A toothed belt idler turns on two 688 bearings (8 x 16 x 5 mm) around a fixed 5 mm pin. This part fills the space between pin and bearing bore, one entering from each side. Measured from the idler's mid-plane, each bearing lies between 4.5 and 9.5 mm, and the cheeks of the fork that holds the pin stand at 10.65 mm. A bearing's inner ring is 10.6 mm across outside. The pin is pressed into the fork last, through everything else, and that force must not reach the balls. Each part carries up to 175 N sideways from the belt and does not turn. The place is dry and indoors; 1,800 are needed a year.

The pin must pass freely, so the bore is 5.03 mm. The outside is 7.97 mm, a slip fit in the bearing. That leaves a wall of 1.47 mm, and 175 N on the pin is only 175 / (5 x 10.55) = 3.3 MPa.

Each sleeve is 10.55 mm long. Two of them butt at the mid-plane and make 21.1 mm between cheeks 21.3 mm apart. A push along the pin therefore goes from sleeve to sleeve and into the fork, past the bearings.

A collar 1 mm thick keeps the bearing from walking out, with 0.05 mm of play. At 10.4 mm across it touches only the inner ring. A 0.4 mm chamfer leads the other end into the bearing.

I turn it from 303 bar, which cuts freely and needs no plating on the fits. Bore and bearing seat are cut in one chucking, so they run true to each other.

The part in FreeCAD (millimetres):

```python
"""Idler sleeve. Slides into a bearing and over the axle. The two butt in the idler's middle, so pressing the axle in puts no load on the balls."""

import FreeCAD as App
import Part
from FreeCAD import Vector

IDLER_RING = (8, 16, 5)
AXLE_D = 5
SLEEVE_L = 10.55


def turned(points):
    """A body of revolution about z from (radius, z) corners."""
    corners = [Vector(r, 0, z) for r, z in points]
    half = Part.Face(Part.makePolygon(corners + corners[:1]))
    return half.revolve(Vector(0, 0, 0), Vector(0, 0, 1), 360)


SLEEVE_R, SLEEVE_BORE = (IDLER_RING[0] - 0.03) / 2, AXLE_D + 0.03
SLEEVE_OUTSIDE = [(SLEEVE_R - 0.4, 0), (SLEEVE_R, 0.4), (SLEEVE_R, SLEEVE_L - 1), (5.2, SLEEVE_L - 1), (5.2, SLEEVE_L - 0.5), (4.7, SLEEVE_L)]

result = turned([(SLEEVE_BORE / 2, 0), *SLEEVE_OUTSIDE, (SLEEVE_BORE / 2, SLEEVE_L)])
Part.show(result)
```
